Between the rear wheel well and the electronics compartment we need a wall, one on each side of the robot, 300 a year. It stands on the belly plate and fills 147 mm between the battery box and the rear wall.

Lengths are from its middle, positive to the rear; heights are from its foot.
- Wheel side: a plate with the wheel's guide rail is held by four M6 screws at -46.5 and +59.5, heights 32 and 83, in 10 mm square weld nuts inside.
- Compartment side: a tray rests at height 99, with M3 screws at -55 and 0, 15 mm in from the wall's outer face.
- Cables pass through a grommet for a 25 mm hole at -57, height 58.

The compartment also wants air. At a threshold the wheel pushes lengthwise with an estimated 1.3 kN, 105 mm out from the wall. The other side of the robot is a mirror image.

Wall and tray support can be one sheet: 3 mm S235, laser cut, with one bend that turns the top 99 mm up into a ledge reaching 24 mm in from the outer face. The ledge has three M3 threads, at -55, 0 and +55.

The third thread is there because I want one part for both sides. Turned half round, the wall serves the opposite side if its holes are symmetrical. So it also has both sets of M6 holes, eight in all, 13 mm apart where they pair up. Only the four in use get a weld nut. The 25 mm port is doubled too, at -57 and +57: the front one takes the cables, the rear one lets in air.

The wheel's push twists the rail plate with 1.3 kN x 105 mm. Over screws 106 mm apart, that pulls about 640 N on each of two M6, which the nuts spread into the sheet.

The model, in CadQuery:

```python
"""Side wall, drawn as the robot's left one. x is from the robot's middle, y from the wall's middle to the rear,
and z from the ground: the wall's foot is at z = 52."""

import cadquery as cq

REAR = 288
WHEELBASE = 436
BELLY_TOP = 52
WALL_T = 3
BAY_NARROW = 126
BOX_REAR = 138
BOX_INSIDE = BAY_NARROW + WALL_T
TRAY_UNDER = 151
LEDGE = 24
SIDE_WALL_Y = (BOX_REAR + REAR - WALL_T) / 2
SIDE_WALL_L = REAR - WALL_T - BOX_REAR
CLEAR = {2.5: 2.9, 3: 3.4, 4: 4.5, 5: 5.5, 6: 6.6, 8: 9, 12: 13.5}  # ISO 273 medium

LEDGE_X, LEDGE_PITCH = 114, 55
PORT_D = 25
PORT_Y = 57
PORT_Z = 110
PLATE_SCREW_Y = 53
PLATE_SCREW_ZS = (84, 135)

LEDGE_HOLES = [(LEDGE_X, j * LEDGE_PITCH) for j in (-1, 0, 1)]
SIDE_PLATE_HOLES = [
    (i * (WHEELBASE / 2 - SIDE_WALL_Y) + j * PLATE_SCREW_Y, z)
    for i in (-1, 1)
    for z in PLATE_SCREW_ZS
    for j in (-1, 1)
]  # one set for each side of the robot

BEND_IN, BEND_OUT = WALL_T, 2 * WALL_T

wall = (
    cq.Workplane("XZ")
    .moveTo(BAY_NARROW, BELLY_TOP)
    .lineTo(BOX_INSIDE, BELLY_TOP)
    .lineTo(BOX_INSIDE, TRAY_UNDER - BEND_OUT)
    .tangentArcPoint((-BEND_OUT, BEND_OUT), relative=True)
    .lineTo(BOX_INSIDE - LEDGE, TRAY_UNDER)
    .lineTo(BOX_INSIDE - LEDGE, TRAY_UNDER - WALL_T)
    .lineTo(BAY_NARROW - BEND_IN, TRAY_UNDER - WALL_T)
    .tangentArcPoint((BEND_IN, -BEND_IN), relative=True)
    .close()
    .extrude(SIDE_WALL_L / 2, both=True)
)

ledge_holes = (
    cq.Workplane("XY")
    .workplane(offset=TRAY_UNDER - WALL_T)
    .pushPoints(LEDGE_HOLES)
    .circle(3 / 2)
    .extrude(WALL_T)
)
ports = (
    cq.Workplane("YZ")
    .workplane(offset=BAY_NARROW)
    .pushPoints([(-PORT_Y, PORT_Z), (PORT_Y, PORT_Z)])
    .circle(PORT_D / 2)
    .extrude(WALL_T)
)  # the rear one lets in air
plate_holes = (
    cq.Workplane("YZ")
    .workplane(offset=BAY_NARROW)
    .pushPoints(SIDE_PLATE_HOLES)
    .circle(CLEAR[6] / 2)
    .extrude(WALL_T)
)

result = wall.cut(ledge_holes).cut(ports).cut(plate_holes)
```
